- Lifts two catch pins into a ratchet when a robot joint loses power, and draws them out again; stroke 2 mm.
- Datum: the joint's axis. The catch pins have Ø4 shanks, to be riveted in at 25.5 mm radius, at 0° and 180°.
- Four fixed guide pins Ø4 stand at 27 mm radius, at 45° and every 90°. The part must slide on them freely.
- Four springs Ø4.5 push from below at 27 mm radius, 24° either side of each catch pin, with 5.2 N together.
- A lever's two toes press from above at 90° and 270°, 29 to 30 mm from the axis.
- A clutch Ø43 spins in the middle; screw heads begin at 32.2 mm radius.
- When the ratchet strikes, each catch pin takes 74 N sideways, 2.25 mm above the part.
- Any attitude, no lubrication later on.
- 1,200 a year.

The springs give only 5.2 N and must lift the part in any attitude, so it should be light. A flat ring 1.2 mm thick weighs about 14 g, or 0.14 N.

Its bore is Ø44, which clears the clutch by 0.5 mm. Its outside is Ø63: enough to lie under the lever's toes, and 0.7 mm short of the screw heads.

The catch pins try to tip the ring locally, with a lever that counts from the middle of its thickness: 74 × (2.25 + 0.6) = 211 N mm each. Beside a Ø4 hole 5.5 mm of width are left, with a section modulus of 5.5 × 1.2² / 6 = 1.3 mm³. Shared by both sides, that is 80 MPa, easy for 301 spring steel, which also needs no coating that could wear off at the guides.

The guide holes are Ø4.3, so the ring can tilt a little without jamming. Laser cutting makes the outline; the two catch holes are drilled, for a round seat under the rivets.

CAD program (CadQuery, mm):

```python
"""Arm sliding plate."""

import cadquery as cq

# Radii, from the joint's axis
clutch = 21.5  # clutch plates and linings
disc = 32  # preload plate
root = clutch + 1  # ratchet
pins = root + 3  # circle of the catch pins
window = clutch + 1.5  # bore of the deck and the preload plate
guides = window + 4  # circle of the guide pins and springs

SLIDE_T = 1.2
PIN_PLAY = 0.3

# Diameters
GUIDE_BODY = 4
CATCH_SHANK = 4

result = (
    cq.Workplane("XY")
    .circle(disc - 0.5)
    .circle(clutch + 0.5)
    .polarArray(guides, 45, 360, 4)
    .circle((GUIDE_BODY + PIN_PLAY) / 2)
    .polarArray(pins, 0, 360, 2)
    .circle(CATCH_SHANK / 2)
    .extrude(SLIDE_T)
)
```
